Eight swinging arms hinge on this ring, round a central cam. Datum: centre of the underside, z up, bearings from +x, anticlockwise. Sizes in mm.

- Below: sixteen-sided top, 83 across, its sides 8.5 wide every 45° from 0° and longer between; 2.3 screw pilots at radius 31.5, 0/90/180/270°; 3 mm dowels, 2.4 proud, at radius 35.5, 45/225°.
- Arms: 9.2 wide, every 45° from 22.5°, on level 2 × 28 pins at radius 47, z 36.5; anticlockwise cheek grooved 4.8 × 1.2. 42 N a pin.
- Cap at z 39: tenons 2.4 square, 4.3 long, outer face at 52, every 45° from 0°; 2.2 screws, 4.5 deep, radius 39.5, 0/90/180/270°.
- Warm motor, 10 × 12, hangs through the centre, short side along 247.5°. Its mount stands at z 4, with pockets 8.3 wide, 8 high, 5.2 deep, 11.4 out along 67.5/247.5°, 2.5 clockwise; side screws at z 8.3.
- Cam, radius 36, lifts out upward.
- A 7.3 × 5 plug passes near radius 30, 315°.
- 25 a year.

The warm motor rules out PLA, so this is PETG, printed on its deck with support under the ring.

The deck is 4 mm thick. Eight posts, 7 by 5 mm, flare out from it to a ring 5 mm high. Each arm gets a gap of 9.8 mm, 0.3 mm a side. A round knuckle in the gap fits the arm's groove and brings the bores into line.

The pin holes are drilled to 2.1 mm after printing. Each pin enters through the slot for a cap tenon and stops at a shoulder; the tenon then shuts it in. A 1.2 mm hole beyond the shoulder lets a wire push it out again.

The brackets for the cap's screws end 36.75 mm from the axis, so the cam passes. Two lugs on the deck, 8 mm wide and 5 mm thick, fit the mount's pockets and take its side screws.

The part in build123d (millimetres):

```python
"""Crown."""

import math
from build123d import *

SIDES = 8
STEP = 360 / SIDES
HALF = math.radians(STEP / 2)
POSTS = [k * STEP for k in range(SIDES)]
FACES = [post + STEP / 2 for post in POSTS]
SQUARE_POSTS = POSTS[0::2]
DECK_PLAN = (41.5, 8.5)
RING_PLAN = (52, 8)
PLAY, PUSH = 0.15, 0.1  # a side, in a printed seat: slipped in, pushed in
LEAD_IN = 0.4
BASE_H = 7
LOWER_H = 54
UPPER_H = 33
SHOULDER_H = 21
CROWN_H = 39
LOWER_Z = BASE_H
UPPER_Z = LOWER_Z + LOWER_H
SHOULDER_Z = UPPER_Z + UPPER_H
CROWN_Z = SHOULDER_Z + SHOULDER_H
CAP_Z = CROWN_Z + CROWN_H
FRAME_SCREW = (2.9, 9.5, 5.5, 2.4)
FRAME_CLEAR = 3.3
SMALL_SCREW = (2.2, 6.5, 4.2, 1.8)
SMALL_PILOT = 1.75
SMALL_BOSS_D, DECK_SINK = 5.5, 0.6
DECK_SCREW_R = 31.5
DOWEL_D = 3
DOWEL_R = 35.5
DOWEL_POSTS = (45, 225)
DECK_T, POST_W, POST_T, RING_H = 4, 7, 5, 5
FLARE_OUT, FLARE_IN, BRACE_FOOT = 12.5, 17, 36
HINGE_R, HINGE_Z = 47, CAP_Z - RING_H / 2
PIN_D = 2
PIN_L = 28
PIN_END = -10.5
PIN_CHAMFER = 0.3
PIN_HOLE = 2.1
PUSH_OUT_D, KNUCKLE_D, KNUCKLE_L = 1.2, 4.2, 1.2
TENON_W, TENON_T, TENON_L = 2.4, 2.4, 4.3
CAP_SCREW_R, CAP_GRIP, CAP_LUG_H = 39.5, 2, 5  # the cap's screws: radius, cap under a head, height of a bracket's nose
LEAD_POST, LEAD_SIDE, LEAD_HOLE_R, LEAD_HOLE_D = 315, 6, 30, 9  # the lamp's plugs pass such a hole
LEVER_W, SIDE_PLAY = 9.2, 0.3
MOUNT_W = 26
MOUNT_BEARING = 247.5
LOCK_SIDE = -2.5
LOCK_Z = 4.3
LOCK_OUT = 11.3
LOCK_T = 5
LOCK_W = 8
LOCK_H = 7.5
N20_L = 12
N20_W = 10
UP = (Align.CENTER, Align.CENTER, Align.MIN)
DOWN = (Align.CENTER, Align.CENTER, Align.MAX)


def outline(plan, inset=0):
    """The sixteen corners of a plan, or of the line that runs inset inside it."""
    reach, post = plan[0] - inset, plan[1] - 2 * inset * math.tan(HALF / 2)
    return [polar(bearing, reach, side * post / 2)[:2] for bearing in POSTS for side in (-1, 1)]


def face_reach(plan):
    return plan[0] * math.cos(HALF) + plan[1] / 2 * math.sin(HALF)


def polar(bearing, out, side=0, z=0):
    """The point that lies out along a bearing and side to its left."""
    c, s = math.cos(math.radians(bearing)), math.sin(math.radians(bearing))
    return (out * c - side * s, out * s + side * c, z)


def facing(bearing, out, side=0, z=0):
    """An upright plane that looks outward along a bearing, y up."""
    return Plane(polar(bearing, out, side, z), x_dir=polar(bearing, 0, 1), z_dir=polar(bearing, 1))


def radial(bearing):
    """The upright plane through the axis: x outward along a bearing, y up."""
    return Plane((0, 0, 0), x_dir=polar(bearing, 1), z_dir=polar(bearing, 0, -1))


reach, hinge = RING_PLAN[0], HINGE_Z - CROWN_Z
cheek, lip = LEVER_W / 2 + SIDE_PLAY, face_reach(RING_PLAN) - HINGE_R
pin_axes = [facing(bearing + 90, 0, -HINGE_R, hinge) for bearing in FACES]
with BuildPart() as crown:
    with BuildSketch():
        Polygon(*outline(DECK_PLAN), align=None)
    extrude(amount=DECK_T)
    # posts that flare out from the deck
    with BuildSketch(*[radial(post) for post in POSTS]):
        Polygon((BRACE_FOOT, 0), (DECK_PLAN[0], 0), (reach, FLARE_OUT), (reach, CROWN_H - RING_H), (reach - POST_T, CROWN_H - RING_H), (reach - POST_T, FLARE_IN), (BRACE_FOOT, DECK_T), align=None)
    extrude(amount=POST_W / 2, both=True)
    # hinge ring, with a flared gap for each lever and a mortise in each post
    with BuildSketch(Plane.XY.offset(CROWN_H)):
        Polygon(*outline(RING_PLAN), align=None)
        Polygon(*outline(RING_PLAN, POST_T), align=None, mode=Mode.SUBTRACT)
        with PolarLocations(HINGE_R, SIDES, FACES[0]):
            Rectangle(2 * POST_T, 2 * cheek, mode=Mode.SUBTRACT)
            with Locations((lip, 0)):
                Trapezoid(2 * cheek + 4 * LEAD_IN, 2 * LEAD_IN, 45, rotation=90, mode=Mode.SUBTRACT)
    extrude(amount=-RING_H)
    with BuildSketch(Plane.XY.offset(CROWN_H)):
        with PolarLocations(reach, SIDES):
            Rectangle(2 * (TENON_T + PLAY), TENON_W + 2 * PLAY)
    extrude(amount=-TENON_L - 0.5, mode=Mode.SUBTRACT)
    # brackets behind four posts for the cap's screws, clear of the cam's way out
    nose, back = CAP_SCREW_R - SMALL_BOSS_D / 2, reach - POST_T
    with BuildSketch(*[radial(post) for post in SQUARE_POSTS]):
        Polygon((nose, CROWN_H), (nose, CROWN_H - CAP_LUG_H), (back, CROWN_H - CAP_LUG_H - back + nose), (back, CROWN_H), align=None)
    extrude(amount=SMALL_BOSS_D / 2, both=True)
    with Locations(*[polar(post, CAP_SCREW_R, 0, CROWN_H) for post in SQUARE_POSTS]):
        Hole(SMALL_PILOT / 2, SMALL_SCREW[1] - CAP_GRIP + 1)
    # a knuckle in each gap, on which the lever seats with its bore in line
    with Locations(*[axis.offset(cheek) for axis in pin_axes]):
        Cylinder(KNUCKLE_D / 2, KNUCKLE_L, align=DOWN)
    # each pin goes in through one mortise up to a shoulder, and a wire pushes it out from the next; the ways nick the posts
    with Locations(*[axis.offset(PIN_END - 0.3) for axis in pin_axes]):
        Cylinder(PIN_HOLE / 2, PIN_L + 12, align=UP, mode=Mode.SUBTRACT)
        Cylinder(PUSH_OUT_D / 2, PIN_L / 2, align=DOWN, mode=Mode.SUBTRACT)
    # lead-ins at the pin's way in, and beyond the lever
    with Locations(*[axis.offset(mouth) for axis in pin_axes for mouth in (PIN_END + PIN_L, -cheek)]):
        Cone(PIN_HOLE / 2, PIN_HOLE / 2 + PIN_CHAMFER, PIN_CHAMFER, align=DOWN, mode=Mode.SUBTRACT)
        Cylinder(PIN_HOLE / 2 + PIN_CHAMFER, PIN_D, align=UP, mode=Mode.SUBTRACT)
    # openings in the deck: motor, wire slot, lamp lead, vent, screws and dowels, mostly
    with BuildSketch():
        with Locations(Rot(0, 0, MOUNT_BEARING)):
            Rectangle(N20_W + 1, N20_L + 1)
            with Locations((MOUNT_W / 2 + 6, -7)):
                RectangleRounded(10, 20, 2)
            with Locations((MOUNT_W / 2 + 5.5, 19)):
                Circle(1.75)
        with Locations(polar(LEAD_POST, LEAD_HOLE_R, LEAD_SIDE)):
            Circle(LEAD_HOLE_D / 2)
    extrude(amount=DECK_T, mode=Mode.SUBTRACT)
    with Locations(*[polar(post, DECK_SCREW_R, 0, DECK_T) for post in SQUARE_POSTS]):
        CounterBoreHole(FRAME_CLEAR / 2, FRAME_SCREW[2] / 2 + 0.3, DECK_SINK, DECK_T)
    with Locations(*[polar(post, DOWEL_R) for post in DOWEL_POSTS]):
        Cylinder(DOWEL_D / 2 + PUSH, DECK_T - 1, align=UP, mode=Mode.SUBTRACT)
    # lugs that the motor mount is locked to
    with BuildSketch(*[facing(MOUNT_BEARING + turn, LOCK_OUT, LOCK_SIDE, DECK_T) for turn in (0, 180)]):
        Rectangle(LOCK_W, LOCK_H, align=(Align.CENTER, Align.MIN))
        with Locations((0, LOCK_Z)):
            Circle(SMALL_PILOT / 2, mode=Mode.SUBTRACT)
    lugs = extrude(amount=-LOCK_T)
    chamfer(lugs.edges().group_by(Axis.Z)[-1], 0.6)

result = crown.part
```
